On the outside of a robot sweeper's deck wall, a 15 mm belt runs from 10.5 to 25.5 mm off the wall, round a roller pulley (29.6 mm radius over the belt) and a flanged motor pulley (12.2 mm radius) whose axis is 73 mm ahead and 85 mm above the roller's and shifts 1.5 mm either way for tension; this part must keep fingers and litter out. It is held by two M4 threads in the wall, 58 mm from the roller's axis toward the motor's and 8 mm either side of that line. The roller pulley's end screw and 16 mm washer stand out to 31.2 mm, a door leaves 34 mm at its hinge's screws, and the deck's skid, 39 mm below the roller's axis, must meet sills first; 1,000 a year.

A cap that follows the belt's outline covers everything in one piece, and at this shape and number it is an ABS moulding with 2 mm walls and 1° of draft.

Its outside radii are 35 mm at the roller and 18 mm at the motor. That leaves about 3 mm round the belt, and 2 mm at the motor's flange when the motor is at the end of its slot. The lowest point is then 4 mm above the skid. The rim stands 4 mm off the wall, inside the belt's near edge, and only the tapered tip of a 12 mm test finger fits under it, too low to touch the belt. A rim at 8 mm would stop fingers too, but close to the floor it would let in litter up to 8 mm thick; at 4 mm only finer grit gets in there. That still clears the ends of the deck's skirt screws, which stand 3.5 mm out of the wall, by 0.5 mm.

The cap stands on two bosses that reach the wall between the belt's runs, so long screws clamp plastic in compression. It is 31 mm high. A 19 mm hole in its roof makes room for the pulley's washer and screw, which would otherwise touch. The roof's edge is rounded to 3 mm.

The model, in build123d:

```python
"""Belt guard. Keeps fingers and litter out of the belt. It ends 4 above the skid, which meets a sill first"""

from math import acos, cos, dist, sin
from build123d import *

SIDES = (1, -1)
CUT = Mode.SUBTRACT
CLEAR = {3: 3.4, 4: 4.5, 5: 5.5, 6: 6.6, 8: 9}  # ISO 273 medium
ROLLER_Y = -295
ROLLER_D = 110
MOTOR_AT = (-368, 140)
GUARD_R = (35, 18)
THIN = 2
ROLLER_Z = ROLLER_D / 2
BELT_SPAN = dist(MOTOR_AT, (ROLLER_Y, ROLLER_Z))
GUARD_RIM = 4  # keeps litter out, and clears the skirt screws' ends by 0.5
GUARD_H = 31
GUARD_SCREWS = [Pos(58, s * 8, GUARD_H - 1) for s in SIDES]


def rod(d, z0, z1, places=(Pos(),), mode=Mode.ADD):
    with Locations(*(p * Pos(0, 0, (z0 + z1) / 2) for p in places)):
        Cylinder(d / 2, abs(z1 - z0), mode=mode)


def holes(places, d, depth=12):
    """Holes under screw seats."""
    rod(d, -depth, 1, places, CUT)


def cone(d0, d1, z0, z1, places=(Pos(),), mode=Mode.ADD):
    with Locations(*(p * Pos(0, 0, (z0 + z1) / 2) for p in places)):
        Cone(d0 / 2, d1 / 2, z1 - z0, mode=mode)


def level(z):
    return Plane.XY.offset(z)


def belt_outline(big, small, z=0):
    """Round the roller's axis at the origin and the motor's along +x."""
    a = acos((big - small) / BELT_SPAN)
    p, q = (big * cos(a), big * sin(a)), (BELT_SPAN + small * cos(a), small * sin(a))
    with BuildSketch(level(z)) as sketch:
        with BuildLine():
            Line((p[0], -p[1]), (q[0], -q[1]))
            ThreePointArc((q[0], -q[1]), (BELT_SPAN + small, 0), q)
            Line(q, p)
            ThreePointArc(p, (-big, 0), (p[0], -p[1]))
        make_face()
    return sketch.sketch


def guard_body(inset):
    with BuildPart() as part:
        extrude(belt_outline(*(r - inset for r in GUARD_R), GUARD_RIM), GUARD_H - GUARD_RIM - inset, taper=1)
        fillet(part.edges().group_by(Axis.Z)[-1], 3 - inset)
    return part.part


with BuildPart() as part:
    add(guard_body(0))
    add(guard_body(THIN), mode=CUT)
    cone(9, 10, 1 - GUARD_H, 0, GUARD_SCREWS)
    cone(CLEAR[4] + 0.7, CLEAR[4], 1 - GUARD_H, 0, GUARD_SCREWS, CUT)
    holes(GUARD_SCREWS, 8.2, 0)
    holes([Pos(0, 0, GUARD_H)], 19, 3)

result = part.part
```
